Six brass brackets carry the fixed contacts of a three-pole 250 V relay, and this insulating part holds them in place between magnet and base, where two M2 screws 25.2 mm apart pass through it. From the midpoint between those screws, seen from the socket, the brackets' 3.2 × 0.76 mm tails come through 14.4 and 20.1 mm up, on the centreline and 7 mm either side; two 1.95 mm dowels on the magnet enter 1 mm deep, 9.1 mm either side and 1.5 mm down; one AWG16 lead crosses 9.4 mm to the left and 5.1 mm up, and four leads cross in the middle, below the brackets. Wires are soldered to the tails in place, the contacts push with 0.4 N at 3.6 mm from the surface, the cover leaves 32.4 mm of width, which its hollow corners narrow to 23 mm at its top wall, 22.7 mm up, and 2.5 mm of surface must part the poles on each of 200,000 a year.

The board has to place six contacts accurately and stay rigid while wires are soldered to them. A thermoplastic could soften under the iron, so it is pressed from SMC, a glass-filled polyester, as a flat plate 1.6 mm thick with all its openings along the pull.

The bracket slots are 3.3 × 0.74 mm, 0.02 mm tighter than the tails are thick. Their ends are round, so the tails' square corners bite into them and cannot shift sideways.

The left dowel has a 2 mm round hole, which locates the magnet with 0.05 mm of play. The right one has a slot 2.3 mm long, so a small error in the dowels' spacing cannot jam them. The screws pass through 2.5 mm holes and only clamp.

A window 12.4 mm wide, open at the bottom, lets four leads through, and a 3 mm hole takes the fifth. The board is 31.6 mm wide at the screws and 21.5 mm at the brackets.

The part in build123d (millimetres):

```python
"""Contact board.

The origin lies 11 mm below the midpoint between the screws, on the face toward the magnet.
Seen from the socket x runs to the right and y up; z runs toward the socket.
Heights that are called z below are the relay's, and become y on the board;
only BLADE_Z, like CONTACT_Y, is measured along the armature from its hinge, and on_arm() converts it.
"""

from math import cos, radians, sin
from build123d import *

BODY = 35
AXIS_Z = BODY / 2
PINS = 11
PIN_CIRCLE = 19.05
PILLAR_X = 12.6
PILLAR_Z = 11
SCREW_HOLE = 2.5
HINGE_Y = 37
HINGE_Z = 23
EAR_R = 3.2
DOWEL_X = 9.1
DOWEL_Z = 9.5
DOWEL_HOLE = 2
DOWEL_SLOT = 2.3
SWING = 2
ARM_T = 1.9
SPACER_T = 2.6
POLE_PITCH, CONTACT_Y = 7, -27.8
BLADE_T = 0.25
CONTACT_H = 1
CONTACT_GAP = 0.7  # the swing gives 0.27 more, which bends the blades
BRACKET_T = 0.76
BRACKET_TAIL_W = 3.2
SLOT_PLAY, SLOT_PRESS = 0.1, 0.02  # across the tail and on its thickness
BOARD_T = 1.6
BOARD_W = 21.5
BOARD_TOP = 33.4
BOARD_FOOT, BOARD_SHOULDER, WINDOW_W, WINDOW_TOP, LEAD_HOLE = 6.5, 20, 12.4, 19.5, 3
POLE_XS = (-POLE_PITCH, 0, POLE_PITCH)
BLADE_Z = ARM_T + SPACER_T
ARM = Location((0, HINGE_Y, HINGE_Z), (-SWING, 0, 0))  # released


def on_arm(x, y, z):
    return (ARM * Pos(x, y, z)).position


def pin_spot(number):
    """x and z of a pin: they count clockwise from the key, seen from the socket."""
    angle = radians((number - 0.5) * 360 / PINS)
    return -PIN_CIRCLE / 2 * sin(angle), AXIS_Z - PIN_CIRCLE / 2 * cos(angle)


REST = on_arm(0, CONTACT_Y, BLADE_Z + BLADE_T / 2)
BREAK_Z = REST.Z + BLADE_T / 2 + 2 * CONTACT_H
MAKE_Z = REST.Z - BLADE_T / 2 - 2 * CONTACT_H - CONTACT_GAP - BRACKET_T
BOARD_HOLES = [*[(x, PILLAR_Z, SCREW_HOLE) for x in (-PILLAR_X, PILLAR_X)],
               (-DOWEL_X, DOWEL_Z, DOWEL_HOLE), (*pin_spot(3), LEAD_HOLE)]
BOARD_SLOTS = [(x, z + BRACKET_T / 2) for z in (BREAK_Z, MAKE_Z) for x in POLE_XS]


def mirrored(half):
    return half + [(-x, y, r) for x, y, r in reversed(half)]


def outline(corners):
    """A face from its corners, each (x, y, radius)."""
    with BuildSketch(mode=Mode.PRIVATE) as face:
        Polygon(*[(x, y) for x, y, _ in corners], align=None)
        for x, y, r in corners:
            if r:
                fillet(face.vertices().sort_by_distance((x, y, 0))[0], r)
    return face.sketch


def plate(corners, holes, thickness):
    """A flat piece from its corners and its holes, each (x, y, diameter)."""
    with BuildPart(mode=Mode.PRIVATE) as piece:
        with BuildSketch():
            add(outline(corners))
            for x, y, d in holes:
                with Locations((x, y)):
                    Circle(d / 2, mode=Mode.SUBTRACT)
        extrude(amount=thickness)
    return piece.part


def board_edge():
    out = PILLAR_X + EAR_R
    return mirrored([(WINDOW_W / 2, WINDOW_TOP, 2), (WINDOW_W / 2, BOARD_FOOT, 1), (out, BOARD_FOOT, 2), (out, BOARD_SHOULDER - 4, 2),
                     (BOARD_W / 2, BOARD_SHOULDER + 1, 2), (BOARD_W / 2, BOARD_TOP, 1.5)])


# The corners of the brackets' tails bite into the round ends of the slots
with BuildPart() as board:
    add(plate(board_edge(), BOARD_HOLES, BOARD_T))
    with BuildSketch():
        with Locations(*BOARD_SLOTS):
            SlotOverall(BRACKET_TAIL_W + SLOT_PLAY, BRACKET_T - SLOT_PRESS)
        with Locations((DOWEL_X, DOWEL_Z)):
            SlotOverall(DOWEL_SLOT, DOWEL_HOLE)
    extrude(amount=BOARD_T, mode=Mode.SUBTRACT)

result = board.part
```
